- Function: a hinged lid over a tug's electronics that also carries the control panel. With panel it weighs about 2.3 kg.
- Datum: hinge axis (x = 0) and centreline (y = 0).
- Body opening: x = −1 to 254, y = ±184, with front corners cut from (198, ±184) to (254, ±76). A soft gasket lies on a ledge under the rim.
- Two hinges: M4 screws at x = 13, y = ±120 and ±146.
- Closing screws, M4 into the ledge: (187, ±175) and (245, ±68).
- The panel stands on a frame above the lid, with M3 screws at (54, ±163), (166, ±163) and (195, ±107). Its devices hang through between x = 53 and 195, y = ±152.
- A bow handle near the front: M5 screws at (232, ±49).
- Opened by hand for service; 200 a year.

A light, flat lid is enough, because the ledge supports it all round when shut. I laser cut it from 1.9 mm S235, 252 × 366 mm, with a 1 mm seam to the body, 2 mm along the hinges.

The opening for the devices runs from x = 50 to 201 and y = ±155, with its front corners cut off like the lid's. That leaves a rim 28 mm wide at the sides and about 50 mm at the hinges and the handle, where the hand loads enter.

The sheet holds nearly four turns of M3, enough for the panel screws, so those holes are tapped. M4 and M5 would get fewer than three turns. The hinge and handle holes are therefore 6 and 7 mm, to locate weld nuts underneath. The closing screws pass through 4.5 mm holes. Edges are broken on a brush deburring machine before coating, since hands meet them each time the lid opens.

CAD program (CadQuery, mm):

```python
"""Main lid. x is measured from the middle of the tug, so the hinge axis is at x = 534; the underside is z = 0."""

import cadquery as cq

T2 = 1.9
CLEAR = {3: 3.4, 4: 4.5, 5: 5.5, 6: 6.6, 8: 9}  # ISO 273, medium
NUT_HOLE = {4: 6, 5: 7}
SEAM = 1
HINGE_X = 534
HINGE_Y = 133
HINGE_HOLE = 13
LID = [(HINGE_X + SEAM, -183), (731, -183), (787, -76), (787, 76), (731, 183), (HINGE_X + SEAM, 183)]
LID_SCREWS = [(721, -175), (779, -68), (779, 68), (721, 175)]
MAIN_BACK = 574
PANEL_SCREW_Y = 163
PANEL_SCREW_IN = 14
WELL, WELL_IN = [(696, 155), (735, 77)], 10  # the opening under a panel
HANDLE_X = 766
HANDLE_Y = 49


def hexagon(back, half):
    """An outline with a straight back edge, from its corners on +y."""
    half = [(back, half[0][1]), *half]
    return [(x, -y) for x, y in half] + half[::-1]


def panel_screws(back):
    return [(x, s * y) for x, y in ((back + PANEL_SCREW_IN, PANEL_SCREW_Y), (700, PANEL_SCREW_Y), (729, 107)) for s in (-1, 1)]


def eased(points, r):
    """A plate T2 thick with its corners rounded."""
    return cq.Workplane("XY").polyline(points).close().extrude(T2).edges("|Z").fillet(r)


HINGE_SCREWS = [(HINGE_X + HINGE_HOLE, s * HINGE_Y + k * HINGE_HOLE) for s in (-1, 1) for k in (-1, 1)]
HANDLE_SCREWS = [(HANDLE_X, s * HANDLE_Y) for s in (-1, 1)]
back = MAIN_BACK

lid = eased(LID, 3).cut(eased(hexagon(back + WELL_IN, WELL), 3))
for points, d in ((LID_SCREWS, CLEAR[4]), (HINGE_SCREWS, NUT_HOLE[4]), (panel_screws(back), 3), (HANDLE_SCREWS, NUT_HOLE[5])):
    lid = lid.cut(cq.Workplane("XY").pushPoints(points).circle(d / 2).extrude(T2))

result = lid
```
